- Shuts the front end of a laser cutter's right side beam and carries the arm of the control console.
- Datum: x from the bed's middle, z from the floor.
- Beam end: x 690 to 790, z 670 to 820. The front panel's back lies 12 mm ahead of it, and the arm's flange clamps that panel against this part.
- Arm: M5 screws at x = 854, 923 and 992, z = 664, and at x = 854 and 992, z = 546. Leads pass through a 60 mm way at x = 923, z = 594.
- A way cover's end cap needs M4 screws at x = 717 and 863, z = 757.
- A hex key must reach two M5 belt-tension screws behind, at x = 796, z = 753 and 777.
- Deck sheet above, underside at z = 818.
- Load: an operator leans with 300 N on the console, 282 mm ahead of the panel.
- 200 a year.

The arm hangs outboard of the beam, so the operator's 300 N x 282 mm = 85 N m twists whatever joins the two. Stiffness decides, because a console that nods feels loose.

Plate 12 mm thick fills the space between beam and panel, so the panel is clamped on solid metal. The neck beside the beam is 147 mm high. Over the 133 mm from beam to arm it twists about 0.0017 rad, which is 0.5 mm at the console's front edge. A 6 mm plate would twist eight times as much.

From the neck the outline drops to z = 525 behind the arm's flange, and its upper right corner is cut off at a slant. The top stops at 817.5, just under the deck.

It is laser-cut from S235 and welded to the beam. The M4 and M5 holes are tapped right through, after welding and through a template. Two 11 mm holes let the key in. Their edges lie only 0.5 mm outboard of the beam's wall, so the fillet weld along that wall leaves out z = 740 to 790.

CAD program (build123d, mm):

```python
"""Right end plate. Reaches down behind the front panel, and carries the console's arm."""

from build123d import *

BACK = (0, 1, 0)
UP = (0, 0, 1)
SIDES = (-1, 1)
UNDER = (Align.CENTER, Align.CENTER, Align.MAX)
DECK_Z = 820
UNDER_DECK = 817.5
BEAM_TUBE = (100, 150, 8, 16)
BEAM_X = 740
BEAM_IN, BEAM_OUT, BEAM_UNDER = BEAM_X - BEAM_TUBE[0] / 2, BEAM_X + BEAM_TUBE[0] / 2, DECK_Z - BEAM_TUBE[1]
PLATE_T = 12
WAY_X = 790
CAP_SCREW_X = 73
CAP_SCREW_Z = 757
ARM_X = 923
ARM_Z = 594
ARM_FLANGE_W = 160
ARM_FLANGE_Z = (532, 674)
ARM_WAY = 60
ARM_SCREWS = [(-69, 664), (0, 664), (69, 664), (-69, 546), (69, 546)]
SHAFT_Z = 680
SLIDE_T = 12
SLIDE_REACH = 85
JACK_Y = 12
KEY_WAY = 11


def at(point, way=UP, x=None):
    """The place of a piece whose own z points along way."""
    return Plane(point, x_dir=x, z_dir=way).location


def seats(points, way):
    return [at(p, way) for p in points]


def holes(points, face, d, depth):
    """Holes into a face that looks along face."""
    with Locations(*seats(points, face)):
        Cylinder(d / 2, depth, align=UNDER, mode=Mode.SUBTRACT)


def outline(corners, radius=0):
    with BuildSketch() as sketch:
        area = sum(a[0] * b[1] - a[1] * b[0] for a, b in zip(corners, [*corners[1:], corners[0]]))
        Polygon(*(corners if area > 0 else corners[::-1]), align=None)
        if radius:
            fillet(sketch.vertices(), radius)
    return sketch.sketch


JACK_KEYS = [(BEAM_OUT + SLIDE_T / 2, SHAFT_Z + SLIDE_REACH + s * JACK_Y) for s in SIDES]
END_PLATE_X = WAY_X + CAP_SCREW_X + 17


def end_plate(corners):
    """Shuts a side beam's front end, and takes the end cap's screws."""
    extrude(Plane.XZ * outline([(END_PLATE_X, UNDER_DECK), (BEAM_IN, UNDER_DECK), (BEAM_IN, BEAM_UNDER), *corners]), amount=PLATE_T)
    holes([(WAY_X + s * CAP_SCREW_X, 0, CAP_SCREW_Z) for s in SIDES], BACK, 4, PLATE_T)
    holes([(x, 0, z) for x, z in JACK_KEYS], BACK, KEY_WAY, PLATE_T)  # the key's way to the jack screws


left, right, low = ARM_X - ARM_FLANGE_W / 2 - 8, ARM_X + ARM_FLANGE_W / 2 + 8, ARM_FLANGE_Z[0] - 7
with BuildPart() as plate:
    end_plate([(left, BEAM_UNDER), (left, low), (right, low), (right, ARM_FLANGE_Z[1] + 16)])
    holes([(ARM_X, 0, ARM_Z)], BACK, ARM_WAY, PLATE_T)
    holes([(ARM_X + x, 0, z) for x, z in ARM_SCREWS], BACK, 5, PLATE_T)

result = plate.part
```
